When a shaft seal on the vacuum booster leaks, the fitter should pull both lip seals out in one piece and change them on the bench. The carrier for them is your part, 200 a year.

Datum is the outer face of the pump's cover. Its bore is 92 mm for the first 43 mm inward, then 88 mm down to 60. A 10.5 mm oilway enters from above at 37 mm and must feed the space between the seals, with air pressure on the oil. Four M6 threads lie on a 108 mm circle in the face. The motor lantern surrounds that face with a 124 mm bore, and the carrier has to come out through it.

The shaft's track is 55 mm in diameter, from 42 mm inside the face to 10 mm outside it. The seals are 55 x 72 x 8 for the vacuum side and 55 x 80 x 8 for the air side. Behind the carrier is an oil sump under vacuum.

The lantern's 124 mm bore limits the flange to 122 mm. Two M6 jack threads in it push the carrier out against the grip of its O-rings.

It is turned from C45 tube. The inner seal is the smaller one and passes through the 80 mm seat of the outer, so both go in from the same end. Both seats can also be cut in one chucking, which keeps the lips on one axis.

The outside follows the cover's stepped bore: 91.97 mm near the flange, 87.9 beyond. In the 92 mm bore the thinner part leaves a ring-shaped space 2 mm deep. Oil runs round in it and enters between the seals through four 6 mm holes. A 3 mm O-ring on each side closes that space, squeezed to 2.3 mm, or 23%.

Air pressure pushes the carrier inward with 0.1 x π/4 x (88² - 55²) = 370 N. The flange takes this on the cover's face, so the four screws have little to do.

CAD program (OpenSCAD, mm):

```openscad
// Seal carrier. Takes both lip seals on the bench; oil runs round it and in between them.

$fn = 192;
eps = 0.1;

SLIP = 0.03;
NOSE_PLAY = 0.1;
NOSE_BORES = [88, 92];  // stepped, so that no O-ring crosses the oilway
CARRIER_L = 58;
CARRIER_LAND = 15;
CARRIER_FLANGE_D = 122;
CARRIER_FLANGE_T = 11;
CARRIER_CIRCLE = 108;
OIL_HOLE_D = 6;
OIL_HOLE_AT = -22;
OIL_HOLE_DEPTH = 10;
CARRIER_TIP_D = NOSE_BORES[0] - NOSE_PLAY;
CARRIER_D = NOSE_BORES[1] - SLIP;
CARRIER_GROOVE_W = 4;
CARRIER_GROOVES = [[83.4, -52], [87.4, -8]];  // root diameter, middle
LIP_SEAL_W = 8;
LIP_SEATS = [[72, -38], [80, -1]];  // DIN 3760 seats, each with a lead-in of 18 degrees
CARRIER_BORE = 60;
SCREW_HOLE_D = 6.6;
JACK_HOLE_D = 6;

CARRIER_OUTSIDE = [
    [CARRIER_TIP_D - 2, -CARRIER_L],
    [CARRIER_TIP_D, 1 - CARRIER_L],
    [CARRIER_TIP_D, -CARRIER_LAND - 2],
    [CARRIER_D, -CARRIER_LAND],
    [CARRIER_D, 0],
    [CARRIER_FLANGE_D, 0],
    [CARRIER_FLANGE_D, CARRIER_FLANGE_T]
];

// from the flange face down to the tip
CARRIER_INSIDE = [
    for (i = [len(LIP_SEATS) - 1 : -1 : 0])
        let (
            lip_d = LIP_SEATS[i][0],
            lip_at = LIP_SEATS[i][1],
            bore = i == 0 ? CARRIER_BORE : LIP_SEATS[i - 1][0] + 2
        )
        each [
            [lip_d + 2, lip_at + LIP_SEAL_W + 4],
            [lip_d, lip_at + LIP_SEAL_W + 1],
            [lip_d, lip_at],
            [bore, lip_at]
        ],
    [CARRIER_BORE, -CARRIER_L]
];

module circle_of(d, count, start = 0) {
    for (k = [0 : count - 1])
        rotate([0, 0, start + k * 360 / count])
            translate([d / 2, 0, 0])
                children();
}

// A solid of revolution about z, from [diameter, z] corners.
module turned(profile) {
    rotate_extrude()
        polygon([for (c = profile) [c[0] / 2, c[1]]]);
}

module ring(bore, outside, width) {
    turned([[bore, 0], [outside, 0], [outside, width], [bore, width]]);
}

module flange_hole(d) {
    translate([0, 0, -eps])
        cylinder(d = d, h = CARRIER_FLANGE_T + 2 * eps);
}

difference() {
    turned(concat(CARRIER_OUTSIDE, CARRIER_INSIDE));

    for (groove = CARRIER_GROOVES)
        translate([0, 0, groove[1] - CARRIER_GROOVE_W / 2])
            ring(groove[0], CARRIER_FLANGE_D, CARRIER_GROOVE_W);

    // oil holes
    circle_of(CARRIER_TIP_D, 4)
        translate([-OIL_HOLE_DEPTH, 0, OIL_HOLE_AT])
            rotate([0, 90, 0])
                cylinder(d = OIL_HOLE_D, h = OIL_HOLE_DEPTH + eps);

    // screws
    circle_of(CARRIER_CIRCLE, 4, 45)
        flange_hole(SCREW_HOLE_D);

    // jacks
    circle_of(CARRIER_CIRCLE, 2)
        flange_hole(JACK_HOLE_D);
}
```
